Four of these carry a cargo drone on its skids. Take the skid's axis as datum. At the bottom the part is welded on a sleeve 45 mm in diameter that lies along the skid; at the top it is welded under a level plate 1,120 mm higher and 397 mm further inboard. Cross tubes tie it to the opposite one 415 and 781 mm above the datum, through sockets welded to its outside. In a 2.5 g landing the skid pushes up with 1,410 N, and the cross tubes keep the feet from spreading. Rain and condensation must not stay inside. The maker needs 160 a year, of a metal that can be welded to aluminium fittings.

The two ends fix a slope of 19.5° from upright. The worst bending is at the lower cross tube: 415 mm × tan 19.5° is a 147 mm lever, so 1,410 N gives 207 N m.

I saw it from 6061 tube, 40 mm with a 4 mm wall. That sees 56 MPa, and beside a weld the alloy still bears about 115 MPa. A 2 mm wall would see 96 MPa, too little margin for rough ground.

From the skid's axis to the plate it measures 1,188 mm along its own axis. The top is mitred at 19.5° to lie flat under the plate. The bottom is milled to a 45 mm saddle, so that it meets the sleeve all round, with no gap for the weld to bridge.

Both ends are closed by welding, so a 4 mm hole 20 mm up, on the underside, lets welding gas out and drains water. At 45 mm up it would leave a pool of about 13 ml, up to 26 mm deep, and none may stay. At 20 mm it leaves less than a drop, and its edge is still 7.7 mm from the welded joint.

The model, in CadQuery:

```python
"""Leg."""

from math import cos, radians, sin
import cadquery as cq

ARM_Z = 1190                        # arm axes above the ground
BEAM = 60
BOTTOM_T = 3
FLOOR_Z = ARM_Z - BEAM / 2
UNDER_Z = FLOOR_Z - BOTTOM_T
TYRE_D = 50
SKID_Z = TYRE_D / 2
LEG_D, LEG_WALL, SPLAY = 40, 4, 19.5                        # 430 N m as welded
LEG_FLANGE_T = 12
LEG_TOP_Z = UNDER_Z - LEG_FLANGE_T
LEG_L = (LEG_TOP_Z - SKID_Z) / cos(radians(SPLAY))
FOOT_D = 45
DRAIN_D, DRAIN_AT = 4, 20           # so low that no pool stays above the sleeve


def make_leg():
    """Along z from the skid's axis: coped below, mitred above."""
    a = radians(SPLAY)
    mitre = cq.Plane(origin=(0, 0, LEG_L), xDir=(cos(a), 0, -sin(a)), normal=(sin(a), 0, cos(a)))
    above = cq.Workplane(mitre).rect(2 * LEG_D, 2 * LEG_D).extrude(2 * LEG_D)
    foot = cq.Workplane("XZ").circle(FOOT_D / 2).extrude(LEG_D, both=True)
    drain = cq.Workplane("YZ", origin=(0, 0, DRAIN_AT)).circle(DRAIN_D / 2).extrude(-LEG_D)
    return (
        cq.Workplane("XY")
        .circle(LEG_D / 2)
        .circle(LEG_D / 2 - LEG_WALL)
        .extrude(LEG_L + LEG_D)
        .cut(above)
        .cut(foot)
        .cut(drain)
    )


result = make_leg()
```
